- This part carries the magnets of an eight-pole servo motor, closes their magnetic circuit, and passes up to 28 N·m to the shaft at 2,000 rpm.
- Datum: its front end, which rests on a shaft collar. The shaft's seat is 44.06 mm in diameter and 87 mm long.
- Magnets: bonded arcs of 41.55 mm inside radius, each spanning 37°, lying between 6 and 81 mm. Allow 0.9 T under them.
- At each end sits a bonded brass ring, 6 mm thick with a 70 mm bore. A spring pin, 3 mm in diameter and 10 mm long, clocks it at a radius of 38.25 mm. Both pins are at the same angle.
- The rings must run true with the magnets.
- Quantity: 1,500 a year.

The magnets' field turns with the rotor, so the core sees nearly steady flux and can be solid steel instead of laminations. It is turned from C45 with a ground bore.

The bore is 44.00 mm on a 44.06 mm seat. That presses with about 0.06 / 44 × 105,000 × 0.72 = 103 MPa, which grips some hundred times the 28 N·m peak, so there is no key. Chamfers of 0.5 mm at both mouths help it onto the shaft while hot.

The outside is 83 mm, leaving 0.05 mm for glue under the magnets. Half a pole's flux, 13.4 mm wide, crosses a 19.5 mm wall: 0.9 × 13.4 / 19.5 = 0.6 T, well below saturation.

Each end steps down to a 69.9 mm spigot, 6 mm long, which centres its brass ring. A hole 3 mm in diameter and 5 mm deep in each shoulder takes half the pin and leaves half for the ring.

CAD program (CadQuery, mm):

```python
"""Rotor core."""

import cadquery as cq

LEAD_IN = 0.5
STACK = 75
CORE_D, CORE_BORE, CORE_SPIGOT_D = 83, 44, 70
BOND = 0.05
RING_T = 6
RING_PIN_D = 3
RING_PIN_DEPTH = 5
RING_PIN_AT = (0, (CORE_D + CORE_SPIGOT_D) / 4)
CORE_L = STACK + 2 * RING_T


def section(points):
    """Half section of a turned shape, from corners (diameter, z)."""
    return cq.Workplane("XZ").polyline([(d / 2, z) for d, z in points]).close()


def core_end(face, way):
    d = CORE_SPIGOT_D - 2 * BOND
    return [(d - 2 * LEAD_IN, face), (d, face + way), (d, face + way * RING_T), (CORE_D, face + way * RING_T)]


def chamfered_bore(d, start, end, size=LEAD_IN):
    return [(d + 2 * size, start), (d, start + size), (d, end - size), (d + 2 * size, end)]


core = section(
    [*core_end(0, 1), *core_end(CORE_L, -1)[::-1], *chamfered_bore(CORE_BORE, 0, CORE_L)[::-1]]
).revolve(360, (0, 0, 0), (0, 1, 0))

for shoulder, depth in ((RING_T, RING_PIN_DEPTH), (CORE_L - RING_T, -RING_PIN_DEPTH)):
    core = core.cut(
        cq.Workplane("XY", origin=(*RING_PIN_AT, shoulder)).circle(RING_PIN_D / 2).extrude(depth)
    )

result = core
```
